Job: shut a lithium cell into its case for good, so that a child can handle the spare pack of a toy quadcopter.
- Datum: x toward the plug, z up from the product's floor, mm.
- The case below is polypropylene, 20.2 wide outside with 0.75 walls, rim at z 11.65, front at x 13.6. It has no rear wall; two stops stand behind x -16.1.
- Cell: x -14.6 to 12.4, top at z 10.25 with foam up to the rim, but only at 7.75 ahead of x 7.4.
- Behind the cell, the case's floor is a spring catch with its top at z 3.45. It bends upward from x -14.7 and must stay free.
- Plug: flange 5.9 wide and 3.0 high under the rim, its back at x 11.75. Plugging in pushes it backward, and this part must hold it.
- Ribs of the body pass over the pack at z 12.6.
- 200,000 a year, never reopened.

Since the case is polypropylene and is never reopened, the lid is polypropylene too and is welded on by ultrasound. Two tongues 0.5 deep run inside the side walls as the shear joint. Flush with those walls they would have nothing to melt, so each reaches 0.3 into its wall, and its lower outer edge is bevelled 0.4 to lead it in. They are drawn as moulded, and overlap the case until they are welded. They end 0.1 short of the case's front wall, so that the lid isn't pinched between that wall and the two stops. A close nest holds the case's thin sides during welding.

Only 0.95 lies between the rim and the ribs above, so the top is a plate 0.75 thick that leaves 0.2 to slide under them. Its front and rear edges are chamfered.

At the back a wall 1.0 thick closes the cell's space. At 18.7, the full width between the case's sides, it could jam or melt there before the lid is down; it is 18.5 wide, which leaves 0.1 free at each end. It stops 0.3 above the spring catch; so close to the catch's root, that is enough for it to bend. Near the front, two short ribs reach down behind the plug's flange and take the push of plugging in. Wall, ribs and tongues all point down from the plate, so a plain two-part injection mould forms them.

CAD program (build123d, mm):

```python
"""Battery lid."""

from functools import cache
from build123d import *

WALL = 1.0
LOWER_WALL = 1.1
RIB_DRAFT = 0.6
PLAY = 0.1  # a side, where mouldings run on each other
BELLY_Z = 1.3
FLOOR_Z = BELLY_Z + LOWER_WALL
PACK_WALL = 0.75
PACK_LEAD_IN = 0.5
MELT = 0.3  # a side, by which the tongues overlap the case's walls until they are welded
TRAY_X = 13.6
TRAY_Y = 10.1
TRAY_Z = FLOOR_Z + PLAY
CELL = (27, 18, 7)
CELL_X = -1.1
CELL_END_ROOM = 0.5
SWELL = 1.4
CELL_Z, CELL_BACK = TRAY_Z + PACK_WALL, CELL_X - CELL[0] / 2
TRAY_TOP = CELL_Z + CELL[2] + SWELL
LID_X = CELL_BACK - CELL_END_ROOM - WALL
LID_TOP = TRAY_TOP + PACK_WALL
LATCH_T = 0.95
INLET = (17.05, 0, 180)
INLET_X = (-2.55, 3.25)
INLET_W = 6
INLET_H = 3.6
INLET_OUT = 2.05


def both(shape):
    return [shape, shape.mirror(Plane.XZ)]


def drafted(plan, root, tip, angle=RIB_DRAFT):
    """A plan extruded from the height of its root to that of its tip, and drafted toward the tip."""
    pull = Plane((0, 0, root), z_dir=(0, 0, tip - root))
    with BuildPart() as part:
        extrude(Pos(0, 0, root) * plan, abs(tip - root), dir=pull.z_dir)
        draft(part.faces().filter_by(lambda f: abs(f.normal_at().Z) < 0.5), pull, angle)
    return part.part


def rib(x, y, root, tip, angle=RIB_DRAFT):
    with BuildSketch() as plan:
        with Locations((min(x), min(y))):
            Rectangle(abs(x[1] - x[0]), abs(y[1] - y[0]), align=Align.MIN)
    return drafted(plan.sketch, root, tip, angle)


def around(centre, size):
    return centre - size / 2, centre + size / 2


PLUG_RIM = (1, INLET_W - 0.1, INLET_H - 0.6)
PLUG_BACK, PLUG_Z = INLET[0] - INLET_X[1] - INLET_OUT, TRAY_TOP - PLUG_RIM[2] / 2
BAY_X = TRAY_X - PACK_WALL
BAY_Y = TRAY_Y - PACK_WALL


def pack_plan(back):
    with BuildSketch() as plan:
        with Locations((TRAY_X, 0)):
            Rectangle(TRAY_X - back, 2 * TRAY_Y, align=(Align.MAX, Align.CENTER))
        chamfer(plan.vertices().group_by(Axis.X)[-1], PACK_LEAD_IN)
    return plan.sketch


@cache
def make_battery_lid():
    """It shuts the cell's box above and behind, and traps the plug. Its two tongues are the shear joint, drawn as moulded"""
    with BuildPart() as lid:
        add(drafted(pack_plan(LID_X), TRAY_TOP, LID_TOP))
        ends = lid.faces().sort_by(Axis.Z)[-1].edges().sort_by(Axis.X)
        chamfer([ends[0], ends[-1]], PACK_LEAD_IN - PLAY)
        add(rib((LID_X, LID_X + WALL), around(0, 2 * (BAY_Y - PLAY)), TRAY_TOP, TRAY_Z + LATCH_T + 3 * PLAY))
        add(both(rib((PLUG_BACK - WALL, PLUG_BACK), (PLUG_RIM[1] / 2 - 0.7, PLUG_RIM[1] / 2 + 0.3), TRAY_TOP, PLUG_Z - 1)))
        tongue = rib((LID_X, BAY_X - PLAY), (BAY_Y - PACK_WALL, BAY_Y + MELT), TRAY_TOP, TRAY_TOP - PACK_LEAD_IN)
        outer_edge = tongue.edges().group_by(Axis.Z)[0].sort_by(Axis.Y)[-1:]  # bevelled, to lead the tongue into the case
        add(both(tongue.solid().chamfer(PACK_LEAD_IN - PLAY, None, outer_edge)))
    return lid.part


result = make_battery_lid()
```
